We need a threaded seat inside each end of a station's rear cross member. The member is a steel tube 152.4 wide and 101.6 high, with 4.76 walls and outside corners of R9.5. A cap closes its end later.

Datum: the tube's end, on the centreline of its inside floor. An M16 levelling foot comes up through the floor 30.2 in from the end and 15.8 towards the front. Two M20 x 1.5 jack screws come up 92.2 in, one 15.8 to the front and one 45.2 to the rear. The floor has clearance holes for all three.

The foot pushes up with up to 2.6 kN. The two jacks together hold the station down against 1.4 kN. Indoors, 400 a year.

The tube's 4.76 wall would give an M16 thread little more than two turns, so the threads go into a block of 15.88 plate: about eight turns for the foot and ten for the jacks. It is S235, so it welds to the tube, and it is laser cut to a rectangle with R8 corners.

The tube's inside floor is flat over 133.4 between its corner radii. At 130 wide the block lies flat with 1.7 to spare on each side. At 116 long it starts 3.2 inside the tube's end, which leaves room for a weld, and has 27 of metal beyond the foot's centre and beyond the jacks' centres.

Until the foot's lock nut is tight under the floor, the foot's push lifts the block off the floor. A weld with 3 legs across the outer end alone would peel open: 2.6 kN at 27 is 70 N m, or about 840 N/mm² in a throat of 2.1 over 114. Welds along the sides are no way out: the gap between block and web is 6.4 wide and 15.9 deep, and no torch reaches its bottom.

So the jacks must hold the block's inner half. Before the station stands on its feet, they are wound up clear of the ground and their own lock nuts are tightened under the tube's floor. With the jacks 62 beyond the foot, they take 0.8 kN and the end weld 1.8 kN, which is 8 N/mm² on average and 14 at its front end. Only when the foot's lock nut is tight are the jacks' nuts loosened and the jacks run down.

The three holes are drilled and tapped through the member after welding, so that they line up with its clearance holes whatever the weld does. Turned over, the same blank fits the other end.

CAD program (CadQuery, mm):

```python
"""Anchor block. Carries a levelling foot and two jack screws between the webs of the rear member.

The origin is on the centreline of the tube's inside floor, 61.2 in from the tube's end; +x points to the front, +y to that end."""

import cadquery as cq

CROSS_W = 152.4
DECK_REAR = -765
REAR_CROSS_X = DECK_REAR + CROSS_W / 2
REAR_FOOT = (-673, 585)
ANCHOR_XS = (-734, -673)
ANCHOR_Y = 523
ANCHOR_BLOCK, ANCHOR_BLOCK_Y = (130, 116), 554  # welded into each end of the rear member
JACK_M = 20
THICK = 15.88

# tapped through, threads at their major diameter
result = (
    cq.Workplane("XY")
    .box(*ANCHOR_BLOCK, THICK, centered=(True, True, False))
    .edges("|Z")
    .fillet(8)
    .faces(">Z")
    .workplane(origin=(0, 0, 0))
    .pushPoints([(x - REAR_CROSS_X, ANCHOR_Y - ANCHOR_BLOCK_Y) for x in ANCHOR_XS])
    .hole(JACK_M)
    .faces(">Z")
    .workplane(origin=(0, 0, 0))
    .pushPoints([(REAR_FOOT[0] - REAR_CROSS_X, REAR_FOOT[1] - ANCHOR_BLOCK_Y)])
    .hole(16)
)
```
